- Cross beam of a lift that carries one end of a heavy roll's shaft, on either of two cradles.
- Datum: the beam's middle; distances run along it.
- Load: 750 kg, at 435 mm to either side.
- Cradles: one at each end, 50 mm wide, from 395 to 535 mm. Each is held by two M10 screws at 423 and 448 mm, which reach 18 mm into the beam.
- Supports: load cells centred at ±350 mm, under welded brackets. The brackets are 25 mm thick and meet the beam's underside from 324 to 490 mm.
- Upright ribs are welded to both long sides at ±350 mm.
- 30 a year, in a dry hall.

The load sits 85 mm outside its support, so the beam sees 7.36 kN × 85 mm = 0.63 kN m. A solid bar 50 mm square carries that at 30 MPa. The cradles' screw holes lie within 13 mm of the load, where the moment is small. A lighter section would be strong enough, but the cradles are 50 mm wide and want a full seat.

Solid bar also gives the M10 screws real thread: 18 mm of it, straight into the steel, with no inserts or welded pads. The two screws straddle the load at 435 mm. At 1,070 mm the bar ends flush with the cradles.

Bright S355 bar comes straight and flat, so it is only sawn to length and drilled in a jig. At 50 mm thick it chills a weld fast enough to crack it, so the bar is preheated to 100–150 °C before the brackets and ribs are welded on, with dry low-hydrogen filler.

The part in build123d (millimetres):

```python
"""Rear beam. It lies along x, z up, with its middle at (0, 64, 1197): z = 0 is the floor, with the lift down."""

import math
from collections import namedtuple
from build123d import *

DECK_Z = 190
Rail = namedtuple("Rail", "w h pitch bolt sink block_w block_l top gap holes deep")
RAIL_25 = Rail(23, 22, 60, 6, 9, 48, 84, 40, 5.5, 35, 8)  # profile rail size 25, block 40 high and tapped M6 x 8
SEAT_CUT = 2
STOP_H = 30
RISER_H = 28
STAGE_GAP = RISER_H - SEAT_CUT + RAIL_25.top
COLUMN_Y = (-22, 150)
COLUMN_MID = sum(COLUMN_Y) / 2
BASE_T = 20
BASE_Z = DECK_Z + BASE_T
POST_Z = (BASE_Z + STOP_H, 975)
CROSS_T = 15
CROSS_Z = POST_Z[1] + CROSS_T
BEAM_Y = COLUMN_MID
BEAM_BAR = 50
FOOT_T = 14
CELL_H = 32
PAD_T = 15
FOOT_Z = CROSS_Z + STAGE_GAP
PAD_Z = FOOT_Z + FOOT_T + CELL_H
Beam = namedtuple("Beam", "half rise block_l block_h shoulder")
REAR_BEAM = Beam(535, 55, 140, 135, ((140, 113), (120, 135), (78, 157)))
UP = (0, 0, 1)
DOWN = (0, 0, -1)
CUT = Mode.SUBTRACT
FOOTED = (Align.CENTER, Align.CENTER, Align.MIN)
PITCH = {3: 0.5, 4: 0.7, 5: 0.8, 6: 1, 8: 1.25, 10: 1.5, 12: 1.75, 16: 2, 20: 2.5}
CAP, BUTTON, SUNK, SET = "ISO4762", "ISO7380", "ISO10642", "ISO4026"
SCREW_NAMES = {CAP: "Cap screw", BUTTON: "Button screw", SUNK: "Countersunk screw", SET: "Set screw"}


def pm(size, about=0):
    """Two places, evenly to both sides."""
    return about - size, about + size


def grid(xs, ys, zs):
    each = [v if isinstance(v, (tuple, list)) else (v,) for v in (xs, ys, zs)]
    return [(x, y, z) for x in each[0] for y in each[1] for z in each[2]]


def aimed(point, way):
    return Location(Plane(point, z_dir=way))


def spot(place, point=(0, 0, 0)):
    return tuple((place * Pos(*point)).position)


def heading(place, way):
    return tuple((place * Pos(*way)).position - place.position)


def block(xs, ys, zs, mode=Mode.ADD):
    with Locations((min(xs), min(ys), min(zs))):
        Box(*(abs(b - a) for a, b in (xs, ys, zs)), align=Align.MIN, mode=mode)


class Screws:
    """A pattern of screws: where the heads bear, the way the shanks point, and the grip from the head to the tapped face.

    A screw is locked if its grip is too short to keep a preload, or if it turns or shakes with the wheels."""

    def __init__(self, kind, d, length, grip, points, way, lock=False):
        self.kind, self.d, self.length, self.grip, self.lock = kind, d, length, grip, lock or grip < d
        self.seats = [(tuple(p), tuple(way)) for p in points]
        self.name = f"{SCREW_NAMES.get(kind)} M{d}x{length}" + ", thread lock" * self.lock

    def at(self, *places):
        moved = Screws(self.kind, self.d, self.length, self.grip, [], UP, self.lock)
        moved.seats = [(spot(place, p), heading(place, way)) for place in places for p, way in self.seats]
        return moved

    def where(self, wanted):
        some = self.at()
        some.seats = [seat for seat in self.seats if wanted(seat[0])]
        return some

    def facing(self):
        """The same pattern, and its mirror image about the XZ plane."""
        pair = self.at(HERE)
        pair.seats += [((x, -y, z), (u, -v, w)) for (x, y, z), (u, v, w) in self.seats]
        return pair

    def along(self, depth):
        return [aimed(Vector(p) + Vector(way) * depth, way) for p, way in self.seats]

    def threads(self, depth=None):
        """The tapped holes of a bought part."""
        depth = depth or self.length - self.grip + 2 * PITCH[self.d]
        return [thread(False, self.d, PITCH[self.d], spot(place), spot(place, (0, 0, depth))) for place in self.along(self.grip)]


def thread(male, d, pitch, start, end):
    return {"male": male, "d": d, "pitch": pitch, "from": [round(v, 3) for v in start], "to": [round(v, 3) for v in end]}


def tap(*patterns, through=0):
    """Tapped holes through a wall of that thickness, or blind with the tap drill's run-out."""
    for screws in patterns:
        pitch = PITCH[screws.d]
        depth = through or math.ceil(screws.length - screws.grip + 1.6 * pitch)
        with Locations(*screws.along(screws.grip)):
            Cylinder(screws.d / 2, depth, align=FOOTED, mode=CUT)
            if not through:
                Cylinder(round(screws.d - pitch + 0.01, 1) / 2, depth + math.ceil(1.6 * pitch), align=FOOTED, mode=CUT)


HERE, HALF_TURN = Location(), Rot(0, 0, 180)
BEAM_ENDS = (HERE, Pos(0, 2 * BEAM_Y, 0) * HALF_TURN)


def cradle(beam):
    """The foot of a cradle block's inner face."""
    return Pos(beam.half - beam.block_l, BEAM_Y, PAD_Z + PAD_T + beam.rise + BEAM_BAR)


def cradle_screws(beam):
    return Screws(CAP, 10, 40 if beam.block_h < 50 else 100, 22 if beam.block_h < 50 else 82, grid((28, 53), 0, 22 if beam.block_h < 50 else 82), DOWN)


def crossbeam(beam):
    z = PAD_Z + PAD_T + beam.rise
    block(pm(beam.half), pm(BEAM_BAR / 2, BEAM_Y), (z, z + BEAM_BAR))
    tap(cradle_screws(beam).at(*[end * cradle(beam) for end in BEAM_ENDS]))


with BuildPart() as beam:
    crossbeam(REAR_BEAM)

result = beam.part
```
